- Lies between a 6.3 kg lead battery and its sheet-metal tray in a driving robot. It stops the battery sliding and rattling, and keeps screw tips off its case.
- Each robot has a left tray and a mirrored right one: 200 pads a year.
- Datum: the tray's inner wall and front wall.
- The outer wall stands at 79.5 mm. All walls rise from 3 mm bends. The tray's rear edge is open, 151 mm behind the front wall.
- Two M3 screw tips stand 0.5 mm above the tray, 64 mm from the inner wall, 18 and 138 mm behind the front wall.
- Battery base: 77 × 181 mm. A strap holds it down.

A flat piece of rubber does all of this: it grips both faces and takes up unevenness. I cut it from 3 mm sheet, thick enough to hold the battery well above the 0.5 mm screw tips. The pressure is low, 6.3 × 9.81 / (68 × 143) = 0.0064 N/mm², so the pad barely sinks.

It measures 68 × 143 mm. That keeps it on the flat of the tray, clear of the bends, so its edges don't ride up.

Each tray needs only two holes, but left and right are mirrored. I cut four 6 mm holes, symmetrical from left to right and within 1 mm from front to back, so one pad fits both trays and can't be laid in the wrong way round.

CAD program (CadQuery, mm):

```python
"""Battery pad.

x = 0 is the pad's middle, 40 mm from the tray's inner wall; y points forward, and y = 0 lies 124 mm in front of the front wall;
z = 0 is the tray's face. SHELL_SCREWS and PAD_X count x from the robot's middle, where the inner wall stands at 62.
"""

import cadquery as cq

SHELL_SCREWS = [(s * x, y) for s in (-1, 1) for x, y in ((77, -60), (126, -142), (126, -262))]
PAD_T = 3
PAD_X, PAD_Y = (68, 136), (-273, -130)

screw_holes = (
    cq.Workplane("XY")
    .pushPoints([(s * (x - sum(PAD_X) / 2), y) for s in (-1, 1) for x, y in SHELL_SCREWS[-2:]])
    .circle(3)
    .extrude(PAD_T)
)

pad = (
    cq.Workplane("XY")
    .center(0, sum(PAD_Y) / 2)
    .rect(PAD_X[1] - PAD_X[0], PAD_Y[1] - PAD_Y[0])
    .extrude(PAD_T)
    .edges("|Z")
    .fillet(3)
    .cut(screw_holes)  # room for the shell's screws
)

result = pad
```
